Cooling air enters a farm rover's cabinet through slots in a vertical side wall, within a 50 mm square. A fan sits behind them. The slots need a cover that keeps out rain and holds a dust filter.

- Fan: 70 mm square, concentric with the slots. Its four tapping screws, 3.9 mm, on a 61.5 mm square, come through the wall and stand out 11.5 mm.
- Filter mat: 52 × 78 × 8 mm, soft, changed from outside by hand without tools.
- A moving track passes 64 mm from the wall; stay within 50 mm.
- The wall's upper bend limits the height to 52 mm above the fan's centre.
- Sun, rain, dust, -10 to 45 °C.
- 25 a year, so no mould.

A hollow shape with ribs and catches, 25 times a year, is a print. ASA stands sunlight.

The hood is 76 mm wide, 88 mm high and 30 mm deep. Apart from its back it is open only at the bottom, so air turns upward and rain falls past. The front leans back by 8 mm toward the top and sheds water.

Inside, two ribs 2 mm thick make three ducts. Their edges stop 8 mm from the wall and hold the mat flat over the slots. Near the bottom, ridges on the ribs stand 3 mm toward the wall: the soft mat is pushed up past them, rests on them, and pulls out again by hand.

The sides are about 12 mm thick, because the fan's screws bite there. Each has 3 mm pilot holes, 15 mm deep, for the 11.5 mm of thread. The same four screws thus hold fan and hood, with the wall between them. They don't seal the joint: rain that runs down the wall would seep in behind the hood's top edge, above the slots. So the hood goes on with a bead of adhesive sealant along its top and, outside the screws, down both sides.

The model, in build123d:

```python
"""Vent hood."""

from build123d import *

FAN_W = 70
FAN_SCREWS = 61.5
HOOD_W, HOOD_H, HOOD_DEPTH, HOOD_LEAN, HOOD_WALL, HOOD_RIB = 76, 88, 30, 8, 2.4, 2
FILTER = (52, 78, 8)
FILTER_CATCH = 3
FILTER_PLAY = 0.4
SIDES = (-1, 1)
DOWN = (Align.CENTER, Align.CENTER, Align.MAX)
ALONG_X = Plane.YZ


def corners(a, b, x=0, y=0):
    return [(x + i * a / 2, y + j * b / 2) for i in SIDES for j in SIDES]


def outline(points, plane=Plane.XY):
    """A sketch through points (u, v) or (u, v, corner radius)."""
    with BuildSketch(plane) as sketch:
        with BuildLine():
            Polyline([p[:2] for p in points], close=True)
        make_face()
        for u, v, *radius in points:
            if radius and radius[0]:
                fillet(sketch.vertices().sort_by_distance((u, v, 0))[0], radius[0])
    return sketch.sketch


def holes(points, d, plane=Plane.XY, depth=None):
    """Holes square to a plane: through all, or to a depth under it."""
    with Locations(*[plane.location * Pos(*p) for p in points]):
        Cylinder(d / 2, depth or 2000, align=DOWN if depth else Align.CENTER, mode=Mode.SUBTRACT)


def hood_shell(part, width, bottom, top, depth):
    extrude(outline([(bottom, 0), (top, 0), (top, depth - HOOD_LEAN, 8), (bottom, depth)], ALONG_X), width / 2, both=True)
    fillet([e for e in part.edges() if abs(abs(e.center().X) - width / 2) < 0.01 and e.center().Z > 1 and e.center().Y > bottom + 1], 4)


def hood_ducts(count, mat, bottom, top, depth):
    """Open at the bottom (-Y) and toward the wall (z = 0); the ribs between them hold the filter mat against the wall."""
    roof, width, t = top - HOOD_WALL, mat[0] + FILTER_PLAY, mat[2]
    pitch, catch = (width + HOOD_RIB) / count, roof - mat[1] - FILTER_PLAY
    side = [(bottom, 0), (roof, 0), (roof, depth - HOOD_LEAN - HOOD_WALL, 6), (bottom, depth - HOOD_WALL)]
    for k in range(count):
        extrude(outline(side, ALONG_X.offset(k * pitch - width / 2)), pitch - HOOD_RIB, dir=(1, 0, 0), mode=Mode.SUBTRACT)
    pocket = [(bottom, 0), (roof, 0), (roof, t), (catch, t), (catch, t - FILTER_CATCH), (catch - 2, t - FILTER_CATCH), (bottom, t)]
    extrude(outline(pocket, ALONG_X), width / 2, both=True, mode=Mode.SUBTRACT)


HOOD_TOP = FAN_W / 2 + 8

with BuildPart() as part:
    hood_shell(part, HOOD_W, HOOD_TOP - HOOD_H, HOOD_TOP, HOOD_DEPTH)
    hood_ducts(3, FILTER, HOOD_TOP - HOOD_H, HOOD_TOP, HOOD_DEPTH)
    holes(corners(FAN_SCREWS, FAN_SCREWS), 3, Plane.XY.offset(15), 15)

result = part.part
```
